Please design the double gear in the middle of a toy car's reduction. It idles on the output shaft's acetal journal, which tapers 0.6° from 4.2 mm at the output gear to 4.07 mm at the thrust face. Heights below are from that thrust face, in mm.

- Driven by a nylon pinion: 9 teeth, module 0.5, 20°, shift +0.35, tip 5.7, from -1.55 to 2.15. The ratio is 4:1.
- Drives a nylon gear: 20 teeth, module 0.75, 25°, shift -0.2, from 4.05 to 5.75. The ratio is 2:1.
- Both mates turn on one axis, 11.25 away.
- The output gear's back is at 6.15. Crown teeth pass at -0.45.

A forced wheel puts 4.2 N on the fine teeth and 10 N on the coarse ones. Fitting a wheel sends 60 N along the axis, through this gear to the thrust face. It runs greased. Yearly need: 40,000.

Both mates are nylon, so this gear is moulded in acetal, a good partner for them. On the acetal journal it relies on the grease.

The ratios and the 11.25 mm centres give 36 teeth of module 0.5 and 10 of module 0.75, in one piece. The large wheel is 1.85 mm thick. Its tip is 18.8 mm, slightly long, so that it stays in mesh through the play of the bores.

The coarse teeth carry 10 N over 1.7 mm of face: 10 / (1.7 x 0.75 x 0.3) = 26 MPa. Below the mating gear a shroud, 9.45 mm across, ties these teeth together. It ends 0.5 mm short of that gear.

The bore follows the journal's taper with 0.15 mm of play, which also lets the core pin draw. The gear is 5.95 mm long and leaves 0.2 mm of end play, so the 60 N passes straight through it.

The model, in CadQuery:

```python
"""Second gear. A shroud ties the pinion's teeth together where they don't mesh.

z points toward the output gear, and z = 0 lies 1.15 above the thrust face.
"""

import math
import cadquery as cq

slim_draft = 0.6
run_play = 0.15
fine, coarse = (0.5, 20), (0.75, 25)  # module and pressure angle of the two fast stages and of the two slow ones
backlash, root_round = 0.1, 0.3  # the root's radius is in modules
crown_pinion_shift = 0.35
second_teeth, second_tip = 36, 18.8  # long teeth, to stay in mesh through the play of three bores
small_teeth = 10
small_shift = 0.2
small_tip = 9.25
second_back, second_face, second_shroud, second_top = -1.15, 0.7, 2.4, 4.8
output_back = 5
journal_d = 4.2


def lean(height, angle):
    return height * math.tan(math.radians(angle))


def polar(r, angle):
    return r * math.cos(math.radians(angle)), r * math.sin(math.radians(angle))


def drafted_pin(d, length, base, direction):
    """A round hole or stud that stands on base and narrows along direction from d."""
    return cq.Workplane(
        obj=cq.Solid.makeCone(d / 2, d / 2 - lean(length, slim_draft), length, cq.Vector(*base), cq.Vector(*direction))
    )


def journal_at(z):
    """The diameter of the output shaft's drafted inner journal."""
    return journal_d - 2 * lean(output_back - z, slim_draft)


def rounded_corner(path, start, corner, end, radius):
    """Draws on from start to end, with an arc in place of the corner."""
    start, corner, end = cq.Vector(*start), cq.Vector(*corner), cq.Vector(*end)
    back, ahead = (start - corner).normalized(), (end - corner).normalized()
    reach = radius / math.tan(back.getAngle(ahead) / 2)
    arc_start, arc_end = corner + back * reach, corner + ahead * reach
    return (
        path.lineTo(arc_start.x, arc_start.y)
        .tangentArcPoint((arc_end.x, arc_end.y), relative=False)
        .lineTo(end.x, end.y)
    )


def involute_teeth(z, form, teeth, shift, tip_d):
    """A spur gear's outline at height z with rounded roots, and one tooth on x."""
    module, alpha = form[0], math.radians(form[1])
    pitch_r = module * teeth / 2
    base_r, root_r = pitch_r * math.cos(alpha), pitch_r - module * (1.25 - shift)
    tip_r = tip_d / 2
    thickness = module * (math.pi / 2 + 2 * shift * math.tan(alpha)) - backlash / 2

    def half_angle(r):
        roll = math.acos(min(base_r / r, 1))
        return math.degrees(thickness / (2 * pitch_r) + math.tan(alpha) - alpha - math.tan(roll) + roll)

    start_r = max(base_r, root_r + 1.2 * root_round * module)
    radii = (start_r, (start_r + tip_r) / 2, tip_r)
    outline = cq.Workplane("XY", origin=(0, 0, z)).moveTo(*polar(root_r, -180 / teeth))
    for k in range(teeth):
        turn = k * 360 / teeth
        rise, fall = ([polar(r, turn + side * half_angle(r)) for r in radii] for side in (-1, 1))
        rise_foot, fall_foot = (polar(root_r, turn + side * half_angle(root_r)) for side in (-1, 1))
        gap_before, gap_after = (polar(root_r, turn + side * 180 / teeth) for side in (-1, 1))
        outline = rounded_corner(outline, gap_before, rise_foot, rise[0], root_round * module)
        outline = outline.threePointArc(rise[1], rise[2]).lineTo(*fall[2]).threePointArc(fall[1], fall[0])
        outline = rounded_corner(outline, fall[0], fall_foot, gap_after, root_round * module)
    return outline.close()


wheel = involute_teeth(second_back, fine, second_teeth, -crown_pinion_shift, second_tip).extrude(second_face - second_back)
pinion = involute_teeth(second_face, coarse, small_teeth, small_shift, small_tip).extrude(second_top - second_face)
shroud = (
    cq.Workplane("XY", origin=(0, 0, second_face))
    .circle(small_tip / 2 + 0.1)
    .extrude(second_shroud - second_face)
)
bore = drafted_pin(journal_at(second_top) + run_play, second_top - second_back, (0, 0, second_top), (0, 0, -1))

result = wheel.union(pinion).union(shroud).cut(bore)
```
